- A square steel tube, 25 mm outside and 21.8 mm inside, carries a tilting camera head at its open top.
- Two M5 bolts pass through 5.2 mm holes in two opposite sides of the tube, 10 and 30 mm below its end. A fork outside grips the tube when they are tightened.
- Holding the head against a knock takes about 1 kN in the clamping bolt. The thin tube walls must not cave in.
- The same part closes the tube against drips.
- It must not stand out past the tube's sides, where the fork slides on.
- It drops in from above and must line up with the bolt holes by itself.
- 20 a year.

This is a plug and a spacer in one. At 21.4 mm square it slides in with 0.2 mm a side, so the tube's walls bend in only that far before they rest on it. Round one bolt about 400 mm² of nylon takes 1 kN, or 2.5 MPa. The inner seam of a welded tube can stand higher than the 0.4 mm of play, so it is filed flush over the top 45 mm first.

A 2 mm lip, 24.4 mm square, sits on the tube's end. It sheds drips, stays inside the tube's outline and sets the depth, so the holes come to the right height without measuring. They are 5.8 mm, looser than the bolts, so the steel tube locates the bolts and not the plastic.

Being square, the plug can also drop in a quarter turn round, and holes through one pair of sides only would then lie against the tube's blank sides. So a second pair of 5.8 mm holes runs square to the first at the same heights, and the plug lines up whichever way it goes in. Where the holes cross, at the plug's middle, the 400 mm² round a bolt comes down to about 300 mm², or 3.3 MPa.

The body is 44 mm long over all and reaches 9 mm past the lower hole. A 1 mm chamfer leads it in. Twenty pieces with cross holes suit printing in PA12, which needs no tool.

CAD program (CadQuery, mm):

```python
"""Mast insert. Shuts the mast's top, and keeps the tilt bolts from crushing it. It hangs by its lip, with its holes in line with the mast's whichever way round it drops in. The mast is the square tube. The origin is the middle of the lip's top, 2 mm above the tube's end."""

import cadquery as cq

TUBE = 25
TUBE_WALL = 1.6
MAST_TOP = 1104
INSERT_LIP = 2
PIVOT_Z = 1092
LOCK_R = 20
INSERT_L = 44


def rounded(width, length, radius, depth):
    return cq.Workplane("XY").rect(width, length).extrude(-depth).edges("|Z").fillet(radius)


TILT_BOLTS_Z = (PIVOT_Z, PIVOT_Z - LOCK_R)

size = TUBE - 2 * TUBE_WALL - 0.4
plug = rounded(size, size, TUBE_WALL + 0.4, INSERT_L).faces("<Z").edges().chamfer(1)
plug = plug.union(rounded(TUBE - 0.6, TUBE - 0.6, 2 * TUBE_WALL, INSERT_LIP))
for way in ("YZ", "XZ"):  # crossed, so that a quarter turn does no harm
    plug = plug.cut(
        cq.Workplane(way)
        .pushPoints([(0, z - MAST_TOP) for z in TILT_BOLTS_Z])
        .circle(5.8 / 2)
        .extrude(TUBE, both=True)
    )

result = plug
```
